Design the carrier for the left running gear of a tracked pool robot, working in chlorinated water. Take x outward from the chassis' side face, y rearward from midway between the wheels and z up from the pool floor. The chassis has four 8.6 mm pegs, 8 mm long with 3.1 mm pilot holes, at (y, z) = (±112, 106), (−92, 27) and (98, 27). The part bears two wheels on 18.4 mm bushes at (±135, 65), x 22.5 to 46, each kept on by a cap with a 3.9 mm screw in the axle's end; two 18 mm brush bushes at (±161.8, 41), with flange seats at x 13.4; a transfer gear of 10.4 mm bore at (103, 65), x 4 to 23.7; and the motor pinion's 17.6 mm hub at (79, 83), inboard of x 4. A flat gear plate closes it at x 12.4. The track, 43 mm wide, starts at x 16 and loads a wheel with up to 115 N. Drain covers stand 8 mm proud. Yearly need: 60,000.

All the gear centres should come from one tool, so I mould a single tray in glass-filled PP that holds every axis. It is 14.5 mm deep with 2.5 mm walls, which ends it 1.5 mm short of the track. Its lower edge lies 10 mm above the floor, clear of drain covers.

The wheels run on hollow stub axles with 18 mm journals on stouter roots of 22.6 mm. With 115 N at the track's middle, 35 mm out from the tray's floor, the root sees 115 × 35/726 = 5.5 MPa. Ribs tie the axles to the rim. Coring from behind keeps their walls near the tray's own.

A 10 mm post takes the transfer gear. At a wheel's peak of 5.5 N m the ring gear's teeth push with 115 N, 15.7 mm out from the post's root, which sees 115 × 15.7/89 = 20 MPa. Glass-filled PP bears a sharp corner badly at that stress, so the root has a radius of 0.6 mm, which the chamfered mouth of the gear's bore clears. The collar under the post has the same radius at its foot, where the load passes into the 2.5 mm floor. An 18.0 mm bore carries the pinion's hub, so tooth force goes into the frame and not the motor. Sockets of 9.2 mm drop over the chassis' pegs and locate the tray before its screws go in. Four posts take the gear plate.

CAD program (build123d, mm):

```python
"""Left frame. A tray for the gears, with the stub axles; built where it stands, with x from the robot's middle, so that the chassis' side face is at x = 150."""

import math
from build123d import *

ADD = Mode.ADD
CUT = Mode.SUBTRACT
INSIDE = -1
WALL = 2.5  # of the mouldings, where no other is named
DRAFT = 1
TAPER = 0.6
ROOT = 0.6  # radius at the roots of ribs, collars and the gear's post
PLAY = 0.2  # a side, in moulded running fits
PILOT, CLEAR, BOSS = 3.1, 4.3, 8.6  # 3.9 mm screws
AXLE_Y, AXLE_Z = 135, 65
SIDE = 150  # the chassis' side face
FRAME_R, FRAME_OUT = 61, 164.5
FRAME_FOOT = 10  # its lower edge, clear of steps and drain covers
MODULE = 2
OUTPUT_T = 16
RING_T = 48
BRUSH_T = 12
GEAR_X, PLATE_X, WEB_X, HUB_X = 154, 162.4, 174, 196
AXLE_D, BUSH_D, POST_D = 18, 22, 10
MOTOR_Y, MOTOR_Z = 79, 83
FRAME_SCREWS = [(-112, 106), (112, 106), (-92, 27), (98, 27)]  # y, z
SOCKET_X, HUB_D = 158, 17.6  # the pegs' ends; the motor pinion's journal
BRUSH_Z = 41
BRUSH_Y = AXLE_Y + math.sqrt((MODULE * (RING_T - BRUSH_T) / 2) ** 2 - (AXLE_Z - BRUSH_Z) ** 2)
JOURNAL_D = 14


def rounded(width, length, radius, x=0, y=0):
    with BuildSketch() as outline:
        with Locations((x, y)):
            RectangleRounded(width, length, radius)
    return outline.sketch


def polygon(points, radius=0):
    clockwise = sum(Vector(a).cross(Vector(b)).Z for a, b in zip(points, [*points[1:], points[0]])) < 0
    with BuildSketch() as outline:
        with BuildLine():
            Polyline(*(points[::-1] if clockwise else points), close=True)
        make_face()
        if radius:
            fillet(outline.vertices(), radius)
    return outline.sketch


def stadium(length, radius, x=0, y=0):
    with BuildSketch() as outline:
        with Locations((x, y)):
            SlotCenterToCenter(length, 2 * radius)
    return outline.sketch


def drafted(outline, start, end, draft=DRAFT, on=Plane.XY):
    """The outline, true to size at start, extruded along the plane's normal to end; it narrows by the draft."""
    face, height = outline.face(), abs(end - start)
    if draft < 0:
        return drafted(Face(face.outer_wire().offset_2d(lean(height, -draft), Kind.INTERSECTION)), end, start, -draft, on)
    face = face if face.normal_at().Z > 0 else -face
    solid = Solid.extrude_taper(face, (0, 0, height), draft) if draft else Solid.extrude(face, (0, 0, height))
    return on.offset(start) * (solid if end > start else solid.mirror(Plane.XY))


def pad(outline, start, end, draft=DRAFT, on=Plane.XY, mode=ADD):
    add(drafted(outline, start, end, draft, on), mode=mode)


def pegs(spots, d, start, end, draft=DRAFT, on=Plane.XY):
    """Round pegs of diameter d at start, narrowing toward end."""
    tip = d / 2 - abs(end - start) * math.tan(math.radians(draft))
    places = [Plane(on.from_local_coords((x, y, start)), on.x_dir, on.z_dir * math.copysign(1, end - start)) for x, y, *_ in spots]
    return [Solid.make_cone(d / 2, tip, abs(end - start), p) if draft else Solid.make_cylinder(d / 2, abs(end - start), p) for p in places]


def boss(spots, d, start, end, draft=DRAFT, on=Plane.XY):
    add(pegs(spots, d, start, end, draft, on))


def bore(spots, d, start, end, draft=0, on=Plane.XY):
    add(pegs(spots, d, start, end, draft, on), mode=CUT)


def lead_in(spots, d, mouth, way, on=Plane.XY, size=0.4):
    bore(spots, d + 2 * size, mouth, mouth + way * size, 45, on)


def pilot_pins(spots, d, mouth, end, on=Plane.XY):
    """The core pins of pilot holes, of diameter d at half their depth."""
    return pegs(spots, d + lean(abs(end - mouth), TAPER), mouth, end, TAPER, on)


def pilot(spots, d, mouth, end, on=Plane.XY):
    add(pilot_pins(spots, d, mouth, end, on), mode=CUT)
    lead_in(spots, d, mouth, math.copysign(1, end - mouth), on, 0.5)


def sharp(part, way):
    """The sharp edges of a part: its INSIDE or its OUTSIDE corners."""
    sides = {}
    for face in part.faces():
        for edge in face.edges():
            sides.setdefault(edge, []).append(face)
    return ShapeList(e for e, (a, *b) in sides.items() if b and way * a.normal_at(e @ 0.5).cross(b[0].normal_at(e @ 0.5)).dot(e % 0.5) > 0.4)


def level(edges, *heights, axis=Axis.Z):
    """Those of the edges that lie flat at one of these heights along the axis."""
    return ShapeList(e for e in edges if any(all(abs((e @ t).dot(axis.direction) - h) < 0.01 for t in (0, 0.3, 1)) for h in heights))


def lean(height, draft=DRAFT):
    return height * math.tan(math.radians(draft))


def apart(a, b):
    return MODULE * (a + b) / 2


TRANSFER = (AXLE_Y - apart(RING_T, -OUTPUT_T), AXLE_Z)  # it drives the rear wheel, and the track the front one
AXLES = [(-AXLE_Y, AXLE_Z), (AXLE_Y, AXLE_Z)]
BRUSHES = [(-BRUSH_Y, BRUSH_Z), (BRUSH_Y, BRUSH_Z)]
PLATE_POSTS = [(y, AXLE_Z + s * 20) for y in (-70, 48) for s in (-1, 1)]
AXLE_END = HUB_X + 0.4


def frame_outline(depth):
    with BuildSketch() as outline:
        add(stadium(2 * AXLE_Y, FRAME_R - depth, 0, AXLE_Z))
        with Locations((0, FRAME_FOOT + depth)):
            Rectangle(4 * AXLE_Y, FRAME_R, align=(Align.CENTER, Align.MAX), mode=CUT)
        fillet(outline.vertices().group_by(Axis.Y)[0], 30 - depth)
    return outline.sketch


on, floor, posts = Plane.YZ, SIDE + WALL, [TRANSFER]
with BuildPart() as frame:
    pad(frame_outline(0), FRAME_OUT, SIDE, DRAFT, on)
    pad(frame_outline(WALL), FRAME_OUT, floor, DRAFT, on, CUT)
    boss(AXLES, BUSH_D + 0.6, floor, WEB_X - 1.8, 0.5, on)
    boss(BRUSHES, JOURNAL_D + 8.4, floor, PLATE_X + 1, DRAFT, on)
    boss(FRAME_SCREWS, BOSS + 5.6, floor, SOCKET_X + WALL, DRAFT, on)
    boss(PLATE_POSTS, BOSS, floor, PLATE_X, DRAFT, on)
    fillet(sharp(frame.part, INSIDE), WALL / 2)
    for y, z in AXLES:  # ribs from the axles to the rim
        reach, drop = FRAME_R - 1.4, z - FRAME_FOOT - 1.4
        pad(rounded(2.2, reach + drop, 0.3, y, z + (reach - drop) / 2), floor, PLATE_X, DRAFT, on)
        pad(rounded(reach, 2.2, 0.3, y + math.copysign(reach / 2, y), z), floor, PLATE_X, DRAFT, on)
    boss(posts, POST_D + 4.4, floor, GEAR_X - 0.3, 0, on)  # thrust collars
    boss([(MOTOR_Y, MOTOR_Z)], HUB_D + 5, floor, GEAR_X - 0.3, 0, on)  # bears the pinion's tooth force in place of the gearmotor
    fillet(level(sharp(frame.part, INSIDE), floor, axis=Axis.X), ROOT)
    boss(AXLES, AXLE_D + 0.04, WEB_X - 1.8, AXLE_END, TAPER, on)
    boss(posts, POST_D, GEAR_X - 0.3, WEB_X - 2, TAPER, on)
    fillet(level(sharp(frame.part, INSIDE), GEAR_X - 0.3, axis=Axis.X), ROOT)  # the post's root; the chamfer of the gear's bore clears it
    for y, z in AXLES:
        revolve(Plane((0, y, z), (0, 1, 0), (0, 0, -1)) * polygon([(0, SIDE), (8.8, SIDE), (8.4, WEB_X - 4.4), (6.7, WEB_X - 4.4), (6.3, AXLE_END - WALL), (4, AXLE_END - WALL), (3.8, AXLE_END - 13), (0, AXLE_END - 13)]), Axis((0, y, z), (1, 0, 0)), mode=CUT)
    pilot(AXLES, PILOT, AXLE_END, AXLE_END - 14, on)
    pilot(PLATE_POSTS, PILOT, PLATE_X, SIDE, on)
    bore(posts, POST_D - 4.4, SIDE, WEB_X - 4, 0.5, on)
    bore(FRAME_SCREWS, BOSS + 0.6, SIDE, SOCKET_X, DRAFT, on)  # sockets for the chassis' pegs
    bore(FRAME_SCREWS, CLEAR, SOCKET_X, FRAME_OUT, on=on)
    bore(BRUSHES, JOURNAL_D + 4, PLATE_X + 1, SIDE, TAPER, on)
    lead_in(BRUSHES, JOURNAL_D + 4, PLATE_X + 1, -1, on)
    bore([(MOTOR_Y, MOTOR_Z)], HUB_D + 2 * PLAY, GEAR_X - 0.3, SIDE, DRAFT, on)
    lead_in([(MOTOR_Y, MOTOR_Z)], HUB_D + 2 * PLAY, GEAR_X - 0.3, -1, on, 0.3)

result = frame.part
```
